This is the backbone of a lift carriage that runs between two upright posts on a contest robot. It joins guides, load and hoisting strings.

Datum: midway between the posts, z up from the guides' mid-height.

- The posts' inner faces are at x ±130.
- Guide bars lie on its rear face, M3 at x ±119, z −52, −5 and 80.
- The load hangs on the front face from four 2.9 mm tapping screws at x ±78, z −60 and 30.
- String anchors on the rear face, M3 at x −42.7 and 4.3, z 81. The strings pull upward 18 mm behind the face.
- Jammed lift: 97 N, all on one string.
- A small circuit board on spacers, M3 at x −63 and −9, z −7 and 31.
- Three servo leads pass through at (−18, 52) in a grommet for a 14 mm hole.
- The whole carriage weighs about 2.2 kg loaded, so keep this part light.
- One needed each year.

Everything mounts on one plane, so a flat laser-cut plate is enough, and every hole comes from the same cut. That keeps both guide bars parallel without adjustment.

I choose 2 mm aluminium 5052-H32. The worst load is 97 N pulling 18 mm behind the face, which bends the plate with 1.75 N m. If 60 mm of its width shares that, the stress is 1750/40 = 44 MPa, far below yield at about 190 MPa.

The plate is 256 mm wide, which leaves 2 mm to each post so that only the guides touch. At 180 mm high it backs the guide bars over all their screws. A window of 116 x 46 mm in the lower half, between the load's screws, saves about 28 g. The M3 holes and the load's four are 3.4 mm, and the corners have a 3 mm radius.

The model, in CadQuery:

```python
"""Carriage plate, drawn flat: the brief's z runs along y here, and the rear face lies on z = 0.
The heights in the constants count from the floor, but those in GUIDE_HOLES from PLATE_Z, the guides' mid-height."""

import cadquery as cq

SECTION = 20
WIDTH = 300
INNER_X = WIDTH / 2 - SECTION
CLEAR_3 = 3.4
STRING_D = 0.6
WINCH_X = -53
FRONT_DRUM = dict(flange=32, barrel=20, wide=12, bore=6, screw_at=8)
PULLEY_ROOT = 16
PULLEY_X = -4
PLATE_T, PLATE_WIDTH, PLATE_HEIGHT, PLATE_Z, PLATE_CORNER = 2, 256, 180, 410, 3
PLATE_WINDOW, PLATE_WINDOW_Z = (116, 46), 357
GUIDE_HOLES, GUIDE_HOLE_Y = (-52, -5, 80), 11
BATTEN_X = 78
BATTEN_Z = 395
BATTEN_PITCH = 90
FRONT_STRINGS_X = (WINCH_X + (FRONT_DRUM["barrel"] + STRING_D) / 2, PULLEY_X + (PULLEY_ROOT + STRING_D) / 2)
ANCHOR_Z, GROMMET_AT, GROMMET_HOLE = 491, (-18, 462), 14
HUB_AT, HUB_SIZE = (-36, 422), (64, 48)
BOARD_EDGE = 5


def board_holes(size):
    return [(sx * (size[0] / 2 - BOARD_EDGE), sy * (size[1] / 2 - BOARD_EDGE)) for sx in (-1, 1) for sy in (-1, 1)]


def spread(centre, points):
    return [(centre[0] + x, centre[1] + y) for x, y in points]


def box_corners(x0, x1, y0, y1):
    return [(x0, y0), (x1, y0), (x1, y1), (x0, y1)]


def sized(d, points):
    return [(x, y, d) for x, y in points]


def plate(outline, thickness, holes=(), corner=0, windows=()):
    """A flat piece on z = 0 with through holes (x, y, diameter) and windows (x, y, width, height)."""
    part = cq.Workplane("XY").polyline(outline).close().extrude(thickness)
    if corner:
        part = part.edges("|Z").fillet(corner)
    for x, y, d in holes:
        part = part.faces(">Z").workplane(origin=(0, 0, 0)).pushPoints([(x, y)]).hole(d)
    for x, y, w, h in windows:
        window = cq.Workplane("XY").center(x, y).rect(w, h).extrude(thickness).edges("|Z").fillet(min(8, 0.4 * w))
        part = part.cut(window)
    return part


GUIDE_SCREWS = [(s * (INNER_X - GUIDE_HOLE_Y), PLATE_Z + z) for s in (-1, 1) for z in GUIDE_HOLES]
BATTEN_SCREWS = [(sx * BATTEN_X, BATTEN_Z + sz * BATTEN_PITCH / 2) for sx in (-1, 1) for sz in (-1, 1)]
ANCHOR_SCREWS = [(x, ANCHOR_Z) for x in FRONT_STRINGS_X]
HUB_SCREWS = spread(HUB_AT, board_holes(HUB_SIZE))

holes = [*sized(CLEAR_3, GUIDE_SCREWS + BATTEN_SCREWS + ANCHOR_SCREWS + HUB_SCREWS), (*GROMMET_AT, GROMMET_HOLE)]
outline = box_corners(-PLATE_WIDTH / 2, PLATE_WIDTH / 2, -PLATE_HEIGHT / 2, PLATE_HEIGHT / 2)

result = plate(outline, PLATE_T, [(x, z - PLATE_Z, d) for x, z, d in holes], PLATE_CORNER, [(0, PLATE_WINDOW_Z - PLATE_Z, *PLATE_WINDOW)])
```
